- The dark, glossy face of a robot's head on a park cart. It closes the window in the white face shell and carries two lit eyes.
- Datum: the middle of the head's seam plane; depth is measured forward.
- The face shell's inside is 628 × 350 mm at the seam and tapers 3 degrees a side. Its front is a sphere of 797 mm radius, 177 mm deep at the middle, with a 67 mm edge radius.
- The shell's window is 574 × 296 mm. The first 85 mm of depth stay free for the ear covers' fixings.
- Eyes: 118 mm either side and 36 mm up, square to the face. Each has a 124.7 mm body, and a 135 mm flange that is bonded from behind.
- Sun, rain, wiping with a cloth.
- 300 a year.

The face should look black by day and hide the wiring, so I use smoked acrylic: hard, glossy and steady in sunlight. A double-curved panel at 300 a year is a vacuum-forming job.

It is not a flat pane but a shallow cap, which follows the inside of the shell with a 0.1 mm gap for adhesive. The cap runs on behind the window's rim and round the shell's edge, and is cut off level 88 mm from the seam. So it is bonded on a wide band, rain has no butt joint to enter, and the ear fixings stay clear. The wall is nominally 3 mm.

The eye holes are 125 mm and routed straight from the front, in one setting. The eyes tilt about 9 degrees to that direction, but through so thin a wall their 124.7 mm bodies still pass.

The model, in build123d:

```python
"""Visor."""

from functools import cache
from math import acos, radians, sin, sqrt, tan
from build123d import *

SIDES = (1, -1)  # left, right
WALL, DRAFT, BOND = 3, 3, 0.1
SKIRT = 25
HEAD_W, HEAD_H, HEAD_CROWN, HEAD_CORNER = 634, 356, 1600, 160
FACE_DEPTH, FACE_R, FACE_EDGE = 180, 800, 70
NAPE_DEPTH, NAPE_EDGE = 160, 90
VISOR_FOOT = 88
EYE_X = 118
EYE_UP = 36
EYE_D = 125
EAR_D, EAR_X, EAR_H, EAR_CROWN, EAR_TAPER, EAR_EDGE = 164, 319, 43, 6, 12, 24
X, Y, Z = Vector(1, 0, 0), Vector(0, 1, 0), Vector(0, 0, 1)


def tand(angle):
    return tan(radians(angle))


def at(origin, z=Z, x=None):
    """The place with this origin whose z axis, and x axis if given, point these ways."""
    z = Vector(z).normalized()
    x = Vector(x) if x is not None else (X if abs(z.X) < 0.9 else Y)
    return Location(Plane(Vector(origin), x - z * x.dot(z), z))


def path_edges(points, radii, closed=False):
    """Straights and arcs through these corners, each rounded with its radius."""
    points, corners = [Vector(p) for p in points], []
    for k, (p, r) in enumerate(zip(points, radii)):
        if not r:
            corners.append((p, None, p))
            continue
        back, on = (points[k - 1] - p).normalized(), (points[(k + 1) % len(points)] - p).normalized()
        half = acos(back.dot(on)) / 2
        corners.append((p + back * (r / tan(half)), p + (back + on).normalized() * (r / sin(half) - r), p + on * (r / tan(half))))
    edges = []
    for k, (start, middle, end) in enumerate(corners):
        if middle is not None:
            edges.append(Edge.make_three_point_arc(start, middle, end))
        following = corners[(k + 1) % len(corners)][0]
        if (closed or k < len(corners) - 1) and (following - end).length > 1e-4:
            edges.append(Edge.make_line(end, following))
    return edges


def outline(corners, inset=0):
    """A face from corners (u, v) or (u, v, radius), drawn in by inset all round."""
    points = [Vector(*c[:2]) for c in corners]
    ways = [(b - a).normalized() for a, b in zip(points, points[1:] + points[:1])]
    hand = 1 if sum(a.cross(b).Z for a, b in zip(points, points[1:] + points[:1])) > 0 else -1
    moved, radii = [], []
    for k, c in enumerate(corners):
        a, b = Z.cross(ways[k - 1]) * hand, Z.cross(ways[k]) * hand
        moved.append(points[k] + (a + b) * (inset / (1 + a.dot(b))))
        radii.append(c[2] - (inset if a.cross(b).Z * hand > 0 else -inset) if len(c) > 2 else 0)
    return Face(Wire(path_edges(moved[::hand], radii[::hand], closed=True)))


def bores(holes):
    """The cutters for holes given as (middle, direction, diameter, length)."""
    return [Solid.make_cylinder(d / 2, length, Plane(at(Vector(p) - Vector(way).normalized() * (length / 2), way))) for p, way, d, length in holes]


def sharp_edges(part, above):
    """The creases of a part that reach above this height."""
    faces = {}
    for face in part.faces():
        for edge in face.edges():
            faces.setdefault(edge, []).append(face)
    return [e for e, f in faces.items() if len(f) == 2 and (e @ 0.5).Z > above and f[0].normal_at(e @ 0.5).get_angle(f[1].normal_at(e @ 0.5)) > 2]


EYE_WAYS = [Vector(s * EYE_X, EYE_UP, sqrt(FACE_R ** 2 - EYE_X ** 2 - EYE_UP ** 2)) / FACE_R for s in SIDES]
EYE_PLACES = [at(Z * (FACE_DEPTH - FACE_R) + way * (FACE_R - WALL - BOND), way) for way in EYE_WAYS]  # on the visor's face
VISOR_HOLES = [(p.position - way * (WALL / 2), -Z, EYE_D, 50) for p, way in zip(EYE_PLACES, EYE_WAYS)]


def head_outline(inset):
    with BuildSketch() as oval:
        Rectangle(HEAD_W - 2 * inset, 2 * HEAD_H)
        for s in SIDES:
            with Locations((0, s * (HEAD_H / 2 - HEAD_CROWN))):
                Circle(HEAD_CROWN - inset, mode=Mode.INTERSECT)
        fillet(oval.vertices(), HEAD_CORNER - inset)
    return oval.face()


@cache
def ear_form(inset, skirt=SKIRT):
    r = EAR_D / 2
    corners = [(-inset, -skirt - inset), (r + (skirt + inset) * tand(EAR_TAPER), -skirt - inset), (r - (EAR_H - EAR_CROWN) * tand(EAR_TAPER), EAR_H - EAR_CROWN, EAR_EDGE), (-inset, EAR_H)]
    with BuildPart() as ear:
        revolve(Plane.XZ * outline(corners, inset), Axis.Z)
    return ear.part


@cache
def head_form(inset, front, ears=True):
    """Half of the head, from the seam toward +z, with half a boss for each ear pod."""
    with BuildPart() as half:
        depth = FACE_DEPTH + SKIRT if front else NAPE_DEPTH - inset
        extrude(Pos(0, 0, -SKIRT) * head_outline(inset - SKIRT * tand(DRAFT)), amount=depth + SKIRT, taper=DRAFT)
        if front:
            with Locations(at((0, 0, FACE_DEPTH - FACE_R), Y, -Z)):
                Sphere(FACE_R - inset, mode=Mode.INTERSECT)
        fillet(sharp_edges(half.part, 0), (FACE_EDGE if front else NAPE_EDGE) - inset)
        if ears:
            add([at((s * EAR_X, 0, 0), X * s, -Z) * ear_form(inset + WALL + BOND, 2 * SKIRT) for s in SIDES])
    return half.part


with BuildPart() as visor:
    add(head_form(WALL + BOND, True, False))
    add(head_form(2 * WALL + BOND, True, False), mode=Mode.SUBTRACT)
    split(bisect_by=Plane.XY.offset(VISOR_FOOT))
    add(bores(VISOR_HOLES), mode=Mode.SUBTRACT)

result = visor.part
```
